Three wires, each 1.3 mm thick and lying side by side, leave a small plastic housing and must be held there without chafing. Measured inward from the outside face, the way out is a round-ended slot of 6 x 2.6 mm to 1.0 mm deep, then one of 5 x 1.9 mm to 1.8 mm, then a room 3.56 mm high, with a wall 3.45 mm to one side of the slots' centre, that ends at a circuit board's edge at 3.6 mm. The piece goes in from the inside before the housing is closed, nothing may stand out, and the wing keeps it dry; 10,000 a year.

The narrow part of the opening can hold the piece if there is a lip on each side of it. The outer lip must squeeze through from the inside, so the material has to be soft: EPDM, pressed and cured in a mould, from which the outer lip is stripped.

The outer lip fills the 6 x 2.6 mm slot and starts 0.3 mm below the surface, so nothing projects. The waist is 5 x 1.9 mm and 0.8 mm long. The inner lip is 0.8 mm larger all round, 6.6 x 3.5 mm, and cannot be pulled out through the wall.

The free length is 3.45 mm. That is 0.15 mm more than the space to the board's edge, so the board presses the inner lip against the housing and the piece cannot slip inward.

One flat hole takes all three wires. It is 3.65 x 1.05 mm, 0.25 mm under the lead each way, and grips them by stretching.

The model, in build123d:

```python
"""Grommet. Origin at its outer face. The outer lip fills the cable exit; the inner one reaches to the main board."""

from build123d import *

exit_w = 6
exit_h = 2.6
stack_play = 0.2
rear_wall = 1
motor_face_y, can_l, cap_l = 24, 19, 1.4
motor_rear_y = motor_face_y - can_l - cap_l
ledge_y = motor_rear_y - stack_play
shaft_y = 21
magnet_t = 1.5
air_gap = 0.8
holder_web_t = 0.5
magnet_y = shaft_y - holder_web_t - magnet_t
sensor_h = 0.8
board_t = 0.8
sensor_board_y = magnet_y - air_gap - sensor_h - board_t
main_board_ys = (ledge_y + stack_play, sensor_board_y - stack_play / 2)
lead_d = 1.3
throat_w, throat_h, throat_l = 5, 1.9, 0.8  # behind the cable exit, between the grommet's two lips
grommet_sunk, grommet_lip, grommet_grip, grommet_squeeze = 0.3, 0.8, 0.25, 0.15  # it is drawn free: it stretches over the lead and presses on the board


def level(z):
    return Plane.XY.offset(z)


outer, length = rear_wall - grommet_sunk, main_board_ys[0] + grommet_squeeze - grommet_sunk
with BuildPart() as grommet:
    with BuildSketch():
        SlotOverall(exit_w, exit_h)
    extrude(amount=outer)
    with BuildSketch(level(outer)):
        SlotOverall(throat_w, throat_h)
    extrude(amount=throat_l)
    with BuildSketch(level(outer + throat_l)):
        SlotOverall(throat_w + 2 * grommet_lip, throat_h + 2 * grommet_lip)
    extrude(amount=length - outer - throat_l)
    with BuildSketch():
        SlotOverall(3 * lead_d - grommet_grip, lead_d - grommet_grip)
    extrude(amount=length, mode=Mode.SUBTRACT)

result = grommet.part
```
